The centre wing of our drone needs a rear cross member that locates the two removable outer panels and stops them from twisting. The main spar, 120 mm ahead of it, takes the bending.

Measure from the aircraft's centre line. The wing seams are at ±575 mm. Each outer panel brings a 10 mm round dowel that slides 60 mm into your part, on its axis. An M4 lock screw comes from above at ±560 mm and threads into the dowel; its head seats on the rib there. Ribs at ±70, ±124, ±507 and ±560 mm hold your part, and can be bored to suit.

At 3.8 g each dowel pushes up or down with about 220 N at the seam. Panels come off for every van trip. We build 30 aircraft a year, with one of these in each.

A round tube is both the cross member and the socket for the dowels, so I use stock 12.7 x 1.2 mm tube in 6061-T6. Its 10.3 mm bore takes the 10 mm dowel with 0.3 mm of play, enough to slide together in the field. The only work is to saw it to 1,149 mm, which leaves 0.5 mm to each seam, and to drill two holes.

Each hole is 4.5 mm, at 560 mm from the middle, and goes through the top wall only. The screw threads into the dowel, so the lower wall stays whole.

The dowel's 220 N acts 14.5 mm outside the last rib's middle, which makes 3.2 Nm. At the drilled section that is about 40 MPa, against a yield of 276 MPa. A thicker wall would only close the bore.

CAD program (build123d, mm):

```python
"""Rear tube."""

from build123d import *

SEAM_X = 575
STAY_D = 12.7
STAY_WALL = 1.2
BOOM_X = 560
CLEAR = {3: 3.4, 4: 4.5, 5: 5.5, 6: 6.6, 8: 8.5}
DOWN = (0, 0, -1)


def hole(at, along, d, depth):
    return {"at": list(at), "along": list(along), "d": d, "depth": depth}


def bores(holes):
    """The solids that drilled, tapped and countersunk holes take away; threads stand at their major diameter."""
    def mouth(h):
        return Plane(tuple(h["at"]), z_dir=tuple(h["along"]))

    sizes = [(h, h.get("ream", h["d"]), h["depth"]) for h in holes] + [(h, h["tap"], h["tap_depth"]) for h in holes if "tap" in h]
    sunk = [Solid.make_cone(h["countersink"] / 2, 0, h["countersink"] / 2, mouth(h)) for h in holes if "countersink" in h]
    return [*(Solid.make_cylinder(d / 2, depth, mouth(h)) for h, d, depth in sizes), *sunk]


def cut(*tools):
    """Takes each solid away from the piece being built."""
    for tool in tools:
        add(tool, mode=Mode.SUBTRACT)


CENTRE_HALF = SEAM_X - 0.5
STAY_HOLES = [hole((side * BOOM_X, 0, STAY_D / 2), DOWN, CLEAR[4], 4) for side in (1, -1)]
d = STAY_D
wall = STAY_WALL
start = -CENTRE_HALF
end = CENTRE_HALF
holes = STAY_HOLES

with BuildPart() as piece:
    with BuildSketch(Plane.YZ.offset(start)):
        Circle(d / 2)
        Circle(d / 2 - wall, mode=Mode.SUBTRACT)
    extrude(amount=end - start)
    cut(*bores(holes))

result = piece.part
```
